Sheets like this, 65 to a motor and 650,000 a year, make up a 33 mm stator stack with one end sheet, for a two-phase stepper of 200 steps a turn with eight coils. All from the motor's axis: a 35.0 mm rotor with 50 teeth runs inside with a 0.1 mm radial gap, the end caps are 56.8 mm square, four M3 tie screws pass on a 52 x 32 mm rectangle, and the host's M5 bolts, with 8.5 mm heads, pass the corners on a 47.14 mm square. Each coil has 66 turns of 0.43 mm wire laid by a needle over 0.9 mm of insulation and clearance, carries 2.0 A RMS at most (2.8 A at the peak of a microstepped sine), and a 5 mm cable enters from the middle of one side and needs space between two coils.

At 650,000 sheets a year only a progressive die makes sense. The sheet is 0.5 mm M400-50A.

Eight poles, each 5 mm wide, stand at 22.5° to the sides, so a slot rather than a pole faces the cable. Each pole has six teeth at 6.9°, parted by gaps 1.4 mm wide. The slot floor lies 25.2 mm from the axis and leaves a 3 mm yoke on the flats, which carries the flux of both phases at 2.0 A. Slot mouths of 2.3 mm let the winding needle through.

The 56.4 mm square is notched at the corners, leaving 38 mm flats, so the M5 heads pass.

Four half-sheared pegs, 0.25 mm high, press into pits in the next sheet and hold the stack without welding. A punched edge can't keep a 0.1 mm gap, so the die leaves stock in the bore, and the finished stack is honed to 35.2 mm.

CAD program (CadQuery, mm):

```python
"""Stator lamination."""

import math
import cadquery as cq

FRAME = 56.4  # NEMA 23
FLAT = 38  # what the four bolt notches leave of each side
NOTCH_R = 5
LOBE_R = 2.5
TIE_X, TIE_Y = 52, 32  # rectangle of the tie screws
TIE_HOLE = 3.2
SHEET = 0.5
POLES = 8  # a slot lies under the cable
HALF_PITCH = 180 / POLES
BORE_D = 35.2  # honed
POLE_W = 5
SHOE_U = 19.7  # back of the pole shoe
SHOE_SLOPE = 20
YOKE_U = 25.6  # root of the pole
SLOT_FLOOR = 25.2  # leaves a yoke of 3, which carries the flux of both phases at 2 A
SLOT_MOUTH = 2.3
SLOT_R = 0.3
POLE_TEETH, POLE_TOOTH_PITCH = 6, 6.9
POLE_GAP_W, POLE_GAP_DEPTH = 1.4, 0.8
LOCK_D, LOCK_H = 1.5, 0.25  # half-sheared pegs interlock the sheets
LOCK_PRESS = 0.02  # a peg is so much larger than the pit that takes it
STATOR_LOCKS = (31, 50.5)  # their rectangle
POLE_ANGLES = [90 + HALF_PITCH + 2 * HALF_PITCH * k for k in range(POLES)]


def tan(degrees):
    return math.tan(math.radians(degrees))


def turned(point, degrees):
    x, y = point
    c, s = math.cos(math.radians(degrees)), math.sin(math.radians(degrees))
    return x * c - y * s, x * s + y * c


def frame():
    """The square frame with its four bolt notches."""
    return (
        cq.Workplane("XY")
        .rect(FRAME, FLAT)
        .extrude(SHEET)
        .union(cq.Workplane("XY").rect(FLAT, FRAME).extrude(SHEET))
        .edges("|Z except (>X or <X or >Y or <Y)")
        .fillet(NOTCH_R)
        .edges("|Z and (>X or <X or >Y or <Y)")
        .fillet(LOBE_R)
    )


def slot_half():
    """Half a winding slot in (u, v), u out along a pole and v across it: shoe on the slot's middle line, shoe at the pole, root of the pole, corner of the yoke."""
    side = POLE_W / 2
    tip = (SHOE_U + side * tan(SHOE_SLOPE)) / (1 + tan(SHOE_SLOPE) * tan(HALF_PITCH))
    across = (SLOT_FLOOR - YOKE_U * math.cos(math.radians(HALF_PITCH))) / math.sin(math.radians(HALF_PITCH))
    return [(tip, tip * tan(HALF_PITCH)), (SHOE_U, side), (YOKE_U, side), (YOKE_U, across)]


def slot_corners():
    """A whole slot, along +x."""
    half = [turned(point, -HALF_PITCH) for point in slot_half()]
    return half + [(x, -y) for x, y in half[:0:-1]]


def slot():
    """The four corners at the poles are rounded where they lie against the iron."""
    return (
        cq.Workplane("XY")
        .polyline(slot_corners())
        .close()
        .extrude(SHEET)
        .edges("|Z and (<X or >Y or <Y)")
        .fillet(SLOT_R)
    )


sheet = frame().cut(cq.Workplane("XY").circle(BORE_D / 2).extrude(SHEET))

winding_slot = slot()
for k in range(POLES):
    sheet = sheet.cut(winding_slot.rotate((0, 0, 0), (0, 0, 1), 2 * HALF_PITCH * k))

mouths = cq.Workplane("XY").polarArray(SHOE_U, 0, 360, POLES).rect(2 * SLOT_MOUTH, SLOT_MOUTH).extrude(SHEET)
sheet = sheet.cut(mouths)

for pole in POLE_ANGLES:
    first = pole - POLE_TOOTH_PITCH * (POLE_TEETH - 2) / 2
    gaps = (
        cq.Workplane("XY")
        .polarArray(BORE_D / 2, first, POLE_TOOTH_PITCH, POLE_TEETH - 1, fill=False)
        .slot2D(2 * POLE_GAP_DEPTH, POLE_GAP_W)
        .extrude(SHEET)
    )
    sheet = sheet.cut(gaps)

tie_holes = cq.Workplane("XY").rarray(TIE_X, TIE_Y, 2, 2).circle(TIE_HOLE / 2).extrude(SHEET)
pits = cq.Workplane("XY").rarray(*STATOR_LOCKS, 2, 2).circle(LOCK_D / 2).extrude(LOCK_H)
pegs = (
    cq.Workplane("XY", origin=(0, 0, SHEET))
    .rarray(*STATOR_LOCKS, 2, 2)
    .circle((LOCK_D + LOCK_PRESS) / 2)
    .extrude(LOCK_H)
)

result = sheet.cut(tie_holes).cut(pits).union(pegs)
```
